In a small outrunner motor, this part closes the magnetic path behind the rotor's magnets and carries them round the stator. Distances run down from the shoulder of the rotor's bell.

- Bell: shoulder Ø18.2; below it a spigot Ø16.56, 0.8 long, which centres this part.
- Magnets: 12 arcs, outside Ø16.56, 1.45 thick, 21° each, alternate poles, from 0.8 to 6.8 down. About 1.1 T passes through each; 0.18 g apiece.
- Motor arm's rim: 7.7 down, standing still.
- Another motor of the same size can lie with its axis 20.2 mm away.
- Battery's flat side, when the arm is folded: 9.9 mm from this motor's axis.
- Speed to 15,000 rpm, peak torque 13 mN m.
- Outdoor air, dry.
- 120,000 a year.

The ring has to conduct flux, so it is mild steel, zinc plated against rust. Half of each magnet's flux turns each way behind it: 1.1 T x 1.4 mm x 6 mm, through a wall 0.8 mm thick and 7.2 long, gives about 1.6 T. A much thinner wall would saturate.

The bore is 16.6 mm, which leaves 0.02 mm a side for adhesive on the spigot and magnets. The outside is 18.2 mm, flush with the bell, 2 mm from the neighbouring motor and 0.8 mm from the battery's side. At 7.2 mm long the ring covers spigot and magnets and stops 0.5 mm above the arm's rim. At full speed each magnet presses outward with about 3.4 N, into the steel and not against its glue.

It is turned from tube and parted in one chucking, so bore and outside run true to each other. A 0.15 mm chamfer at the bore's top leads the spigot in; the outer edges have 0.2 mm.

The part in CadQuery (millimetres):

```python
"""Flux ring, about the motor's axis Z. The bell's shoulder is at z = 37.5, and +z points up."""

import cadquery as cq

BELL_D, RING_BORE, RING_Z = 18.2, 16.6, (30.3, 37.5)

LEAD_IN, SEAT_EDGE = 0.2, 0.15

(low, high), outer, inner = RING_Z, BELL_D / 2, RING_BORE / 2

# (radius, z) points, revolved about Z
ring = (
    cq.Workplane("XZ")
    .polyline([
        (inner, low),
        (outer - LEAD_IN, low),
        (outer, low + LEAD_IN),
        (outer, high - LEAD_IN),
        (outer - LEAD_IN, high),
        (inner + SEAT_EDGE, high),
        (inner, high - SEAT_EDGE),
    ])
    .close()
    .revolve(360, (0, 0, 0), (0, 1, 0))
)

result = ring
```
